The free end of a carpet brush runs in one sealed 608 bearing (8 × 22 × 7). This part holds the bearing's outer ring and seats it in the deck's side plate. Staff slide the brush 14 mm toward this end, off its drive, then take brush, bearing and housing out downward, by hand, to remove hair.

Measure outward from the bearing's inner end face. The side plate occupies 7 to 10. Its slot is 42.3 mm wide, open below, and round at the top about the brush's axis. A lug on the removable sole stands at 12.1 and keeps the brush on its drive. On the inside, the brush's end cap turns at 1,330 rpm. It has a recess 34 mm across, and its rim, 40 across, reaches to 2.5. Hair must not find a straight way to the bearing. The radial load is up to 40 N, in dust. We build 2,000 a year.

Bearing seat and slot fit must be concentric, and both are round, so I turn the part from 6061 bar in one piece. The seat is 7 mm deep and 0.012 mm under the bearing's size, so the ring stays in when the brush is pulled. An 18 mm lip behind it stops the outer ring and clears the inner one. The lip's bore ends at 10, which leaves a closed wall of 2 mm; the brush's spindle ends at 7, 3 mm clear of it. A bore that ran out through the outer face would give hair a straight way to the bearing from outside, 18 mm across and 5 mm long. With the wall there, a worn bearing can't be pushed out from behind, so a puller has to draw it.

The flange is 42 mm across, 0.3 less than the slot, so once the sole is off it slides outward through the slot and then drops clear. It runs from 4 to 12, so it stands out on both faces of the side plate and ends 0.1 short of the lug.

The nose is 28 mm across and reaches 2.5 mm into the cap's recess, with 3 mm of air round it. Hair has to turn past the rim and back along the nose. The flange starts 1.5 mm beyond the rim, so nothing rubs.

The model, in CadQuery:

```python
"""Idle housing."""

import cadquery as cq

BEARING_PRESS = 0.012
ROLLER_BEARING = (8, 22, 7, 12.5)
HOUSING_SEAT_D = ROLLER_BEARING[1] - BEARING_PRESS
HOUSING_D = 28
HOUSING_FLANGE = 42
HOUSING_LIP_D = 18
HOUSING_WALL = 2  # closes the outer face, to keep hair from the bearing
IDLE_HOUSING = (4, 8, 1)


def turned(profile):
    """A profile of (radius, z) revolved about z."""
    return cq.Workplane("XZ").polyline(profile).close().revolve(360, (0, 0), (0, 1))


def housing(nose, flange, bearings):
    """Its nose stands on z = 0, at the bearing's inner end face; the seat runs through the nose into the flange."""
    body, seat, lip, floor = HOUSING_D / 2, HOUSING_SEAT_D / 2, HOUSING_LIP_D / 2, bearings * ROLLER_BEARING[2]
    return turned([(seat + 0.4, 0), (body - 0.5, 0), (body, 0.5), (body, nose), (HOUSING_FLANGE / 2, nose), (HOUSING_FLANGE / 2, nose + flange),
                   (0, nose + flange), (0, nose + flange - HOUSING_WALL), (lip, nose + flange - HOUSING_WALL),
                   (lip, floor), (seat, floor), (seat, 0.4)])


result = housing(*IDLE_HOUSING)
```
